A micromanipulator's control head stands on a post that slides up and down over a fixed mast. This part locks the post at the chosen height.

- The post is 24 mm outside and 15.75 mm inside, with a radial M4 hole through its wall.
- The mast inside is 12 mm across, on the same axis.
- From 15.5 mm below the hole's axis, when the post is right down, the mast is 16 mm across and guides the post, whose bore is reamed to 16 mm there. The far side grips on this part; level with the screw, the bore stays 1.9 mm clear of the mast.
- The lock must hold against a 50 N lift on the head. It grips on two faces, at its own tip and on the far side, with friction of 0.15.
- Fingers turn it, with about 20 N at each side.
- A sleeve round the post, 32 mm across, ends 7.5 mm below the hole's axis when the post is right down.
- Indoor bench use, handled daily.
- 200 a year.

Holding 50 N on two faces at 0.15 takes 50 / 0.3 = 167 N at the tip. A 12 mm head turned with 20 N at each side gives 240 N mm, and on M4 that is about 240 / (0.2 x 4) = 300 N. The head's 6 mm radius still clears the sleeve by 1.5 mm.

From the post's face to the mast is 6 mm, so the thread is 6 mm long. It fills the whole 4.1 mm wall when tight. A 3.1 mm neck, 1.1 mm long, gives the thread a clean end and keeps the head off the post, so the screw always clamps on its tip. The tip is flat with a 0.4 mm chamfer.

It is turned, threaded and knurled from brass bar in one chucking. Brass cuts quickly, and chrome plating stands up to fingers. The head is 4 mm high for grip.

The model, in CadQuery:

```python
"""Column screw."""

import cadquery as cq

HEAD_CHAMFER = 0.6
RELIEF = 1.1  # behind a thread
COLUMN_SCREW = (12, 4, 3.1, RELIEF, 4, 6)


def make_thumbscrew(head_d, head_h, neck_d, neck_l, d, length):
    """z = 0 is the tip; the head is knurled."""
    head = length + neck_l
    screw = cq.Workplane("XY").circle(d / 2).extrude(length).faces("<Z").chamfer(0.4)
    neck = cq.Workplane("XY", origin=(0, 0, length)).circle(neck_d / 2).extrude(neck_l)
    knob = (
        cq.Workplane("XY", origin=(0, 0, head))
        .circle(head_d / 2)
        .extrude(head_h)
        .faces("<Z")
        .chamfer(0.5)
        .faces(">Z")
        .chamfer(HEAD_CHAMFER)
    )
    return screw.union(neck).union(knob)


result = make_thumbscrew(*COLUMN_SCREW)
```
